Wafer-pod stations need 200 plates a year, each to hold two locators and a guide on a flat machined base. From the centre of the seating face, with x along the locator line and y to the rear, 16 mm ground locator shanks pass through at x = ±30 mm into the base; their flanges, up to 24 x 5 mm, rest at z = 6.5 ±0.1 mm, and the guide rests at z = 12 ±0.05 mm. M10 x 1 screws rise 10 to 11 mm from the base at (±28, ±30) mm, each pulling 11 kN, and another enters from above at (0, -30) mm and must make electrical contact.

Either locator may take 100 N down or sideways. Spacing must hold within 0.1 mm from 15 to 40 °C, in clean-room air with alcohol wiping, and rinse water must drain. Allow 110 x 95 mm and 0.3 kg.

Two heights and one spacing matter most here, so the part is a solid block seated on its whole underside. Aluminium 6061-T6 weighs about 0.24 kg; steel would weigh nearly 0.7 kg. Milling from stress-relieved plate suits 200 a year, with no die to pay for.

Each shank gets a 16 mm H7 through bore. The 25 mm pocket above it clears the flange by 0.5 mm all round, so only the bore locates. At 5.5 mm deep, its floor sits at 6.5 mm and the flange stays 0.5 mm below the guide.

The five threads run through, for full engagement and so that the bare plate drains. The fitted plate does not drain: screws and shanks close every hole, and each pocket holds about 0.2 ml of water round its flange. Rinse the plate before fitting, and only wipe it afterwards. At 10 mm reach, 11 kN gives about 75 MPa of shear, against 139 MPa at yield. Masking them from the anodising keeps electrical contact.

Leaving 7.5 mm between hole walls and the straight sides gives 100 x 85 mm. Corners are clipped and all edges chamfered, since burrs would shed particles.

CAD program (OpenSCAD, mm):

```openscad
// Plate.

$fn = 96;

LENGTH = 100;
WIDTH = 85;
THICKNESS = 12;  // above the flat seating face
CLIP = 7.5;  // legs of the four clipped corners
UPRIGHT_BREAK = 0.5;  // on the upright edges at both ends of each clip
EDGE_CHAMFER = 1;  // round the outline, top and bottom
FACET = 1.3;  // blunts each point where three chamfers meet
BORE_SPACING = 60;
BORE_D = 16;  // ISO 286 H7, through: each locator's shank runs on into the host and dowels the plate
BORE_CHAMFER = 0.5;  // lead-in at both ends
SEAT_D = 25;  // clears a flange of 24 x 5; the locators belong to the host
SEAT_DEPTH = 5.5;
SEAT_CHAMFER = 1;
THREAD_D = 10;  // ISO 261 M10
THREAD_MOUTH_D = 11.2;  // 90 degree countersink at both ends
THREAD_X = 28;
THREAD_Y = 30;
BORES = [[-BORE_SPACING / 2, 0], [BORE_SPACING / 2, 0]];
FIXING_HOLES = [[THREAD_X, -THREAD_Y], [THREAD_X, THREAD_Y], [-THREAD_X, THREAD_Y], [-THREAD_X, -THREAD_Y]];
GUIDE_HOLE = [0, -THREAD_Y];
THREADS = [GUIDE_HOLE, each FIXING_HOLES];
eps = 0.1;

// Cuts every corner of a polygon, with legs of the given length
function chamfered(points, leg) = [
    for (i = [0 : len(points) - 1])
        let (
            p = points[i],
            before = points[(i + len(points) - 1) % len(points)] - p,
            after = points[(i + 1) % len(points)] - p
        )
        each [p + leg * before / norm(before), p + leg * after / norm(after)]
];

// Counter-clockwise; each upright break runs from an even point to the next
plan = chamfered(
    chamfered(
        [
            [-LENGTH / 2, -WIDTH / 2],
            [LENGTH / 2, -WIDTH / 2],
            [LENGTH / 2, WIDTH / 2],
            [-LENGTH / 2, WIDTH / 2]
        ],
        CLIP
    ),
    UPRIGHT_BREAK
);

module blank() {
    hull() {
        translate([0, 0, EDGE_CHAMFER])
            linear_extrude(THICKNESS - 2 * EDGE_CHAMFER)
                polygon(plan);
        linear_extrude(THICKNESS)
            offset(delta = -EDGE_CHAMFER)
                polygon(plan);
    }
}

// Facets at the foot and head of the eight upright breaks
module facets() {
    for (i = [0 : 2 : len(plan) - 1]) {
        center = (plan[i] + plan[i + 1]) / 2;
        along = plan[i + 1] - plan[i];
        for (end = [0, 1])
            translate([center[0], center[1], end * THICKNESS])
                mirror([0, 0, end])
                    rotate([0, 0, atan2(along[1], along[0])])
                        rotate([90, 0, 90])
                            linear_extrude(4 * FACET, center = true)
                                polygon([[-1, -1], [FACET + 1, -1], [-1, FACET + 1]]);
    }
}

// Stepped locating bore
module locating_bore() {
    r = BORE_D / 2;
    seat_r = SEAT_D / 2;
    seat_z = THICKNESS - SEAT_DEPTH;
    rotate_extrude()
        polygon([
            [0, -eps],
            [r + BORE_CHAMFER, -eps],
            [r + BORE_CHAMFER, 0],
            [r, BORE_CHAMFER],
            [r, seat_z - BORE_CHAMFER],
            [r + BORE_CHAMFER, seat_z],
            [seat_r, seat_z],
            [seat_r, THICKNESS - SEAT_CHAMFER],
            [seat_r + SEAT_CHAMFER, THICKNESS],
            [seat_r + SEAT_CHAMFER, THICKNESS + eps],
            [0, THICKNESS + eps]
        ]);
}

module tapped_hole() {
    r = THREAD_D / 2;
    mouth_r = THREAD_MOUTH_D / 2;
    rotate_extrude()
        polygon([
            [0, -eps],
            [mouth_r, -eps],
            [mouth_r, 0],
            [r, mouth_r - r],
            [r, THICKNESS - (mouth_r - r)],
            [mouth_r, THICKNESS],
            [mouth_r, THICKNESS + eps],
            [0, THICKNESS + eps]
        ]);
}

difference() {
    blank();
    facets();

    for (p = BORES)
        translate(p) locating_bore();

    // Tapped holes: four fix the plate from below, the fifth takes a guide from above
    for (p = THREADS)
        translate(p) tapped_hole();
}
```
